A spring-loaded knob slides on the end of a shaft. This part keeps the knob on, seats its spring and limits its travel.

Datum: the shaft's shoulder, outward positive.

- Shaft: 6.9 mm across, with two flats 5.2 mm apart, up to the shoulder. Beyond it is an M5 × 0.8 thread from 1.5 to 7 mm.
- The knob's hub slides on the shaft. It is 10.5 mm across, with a 7.04 mm bore that has matching flats 5.32 mm apart. At rest its end is at −3 mm. It must stop at 0.
- Spring: 13.2 mm outside, 11 mm inside. It starts at −11 mm and must be 15 mm long when fitted. It pushes with 12 to 17 N.
- A hard pull on the knob: 100 N.
- The knob's mouth is open to 44 mm for a spanner; its cap closes 10 mm past the shoulder.
- 50,000 a year.

The spring must end 4 mm past the shoulder, while the hub must stop at the shoulder itself. One nut with a sleeve does both.

The sleeve is 8 mm across and 4 mm long, and tightens against the shoulder. It fits inside the spring and laps the hub's end face by about 17 mm², so a 100 N pull presses with only 6 MPa. The hexagon behind it is 13 mm across flats and 3 mm thick. It seats the spring, whose coils have a mean diameter of 12.1 mm, and takes a common spanner.

The nut is 7 mm long in all. It ends flush with the thread and leaves 3 mm to the cap.

At 50,000 a year it is cold headed from C10C wire in two blows and trimmed to a hexagon, which wastes far less steel than turning it from 13 mm hexagon bar. It is then pierced, tapped M5 right through and zinc plated.

The part in OpenSCAD (millimetres):

```openscad
// Knob nut.

$fn = 96;

KNOB_THREAD = 5;
KNOB_NUT_D = 8;
KNOB_NUT_SLEEVE = 4;
KNOB_NUT_AF = 13;
KNOB_NUT_H = 3;

eps = 0.01;

module sleeve() {
    cylinder(d = KNOB_NUT_D, h = KNOB_NUT_SLEEVE + eps);
}

module hexagon() {
    translate([0, 0, KNOB_NUT_SLEEVE])
        cylinder(d = KNOB_NUT_AF / cos(30), h = KNOB_NUT_H, $fn = 6);
}

difference() {
    union() {
        sleeve();
        hexagon();
    }
    translate([0, 0, -eps])
        cylinder(d = KNOB_THREAD, h = KNOB_NUT_SLEEVE + KNOB_NUT_H + 2 * eps);
}
```
